A blanket is wanted for a small etching press, to push damp paper into the lines of a 127 x 178 mm plate under a 52 mm steel roller, 155 mm long. It lies loose on a 285 x 156.5 mm bed; from the bed's centre, the roller passes over 105 mm each way, and two screw heads, 7 mm across, stand up at 137 mm on one end only. The press opens to 9.8 mm and must also take a 5 mm block with 0.5 mm of paper, the nip force is 2.4 kN in normal printing, and 500 blankets a year are needed, each to be lifted off and dried between sessions.

A blanket has to yield into engraved lines and spring back when damp, which wool felt does. At 3 mm it leaves 1.3 mm of the opening free above the thickest block and its paper.

The size follows the plate: 200 x 140 mm covers it with 11 mm to spare at each end and 6.5 mm at each side. Laid in the middle of the bed, it is under the roller for 200 of the 210 mm of travel. The ends run out 5 mm before each limit, and the blanket stays well clear of the raised screw heads.

It is a plain rectangle, stamped with a steel-rule die. The 1 mm corner radii suit a bent rule. With no holes or fixings, it can be turned over or replaced in seconds.

The part in FreeCAD (millimetres):

```python
"""Felt."""

import FreeCAD as App
import Part
from FreeCAD import Vector

FELT_L, FELT_W, FELT_T, FELT_R = 200, 140, 3, 1
length = FELT_L
width = FELT_W
thickness = FELT_T
corner = FELT_R

sheet = Part.makeBox(length, width, thickness, Vector(-length / 2, -width / 2, 0))
upright = [
    e for e in sheet.Edges
    if abs(e.Vertexes[0].Z - e.Vertexes[1].Z) > thickness / 2
]
result = sheet.makeFillet(corner, upright)

Part.show(result)
```
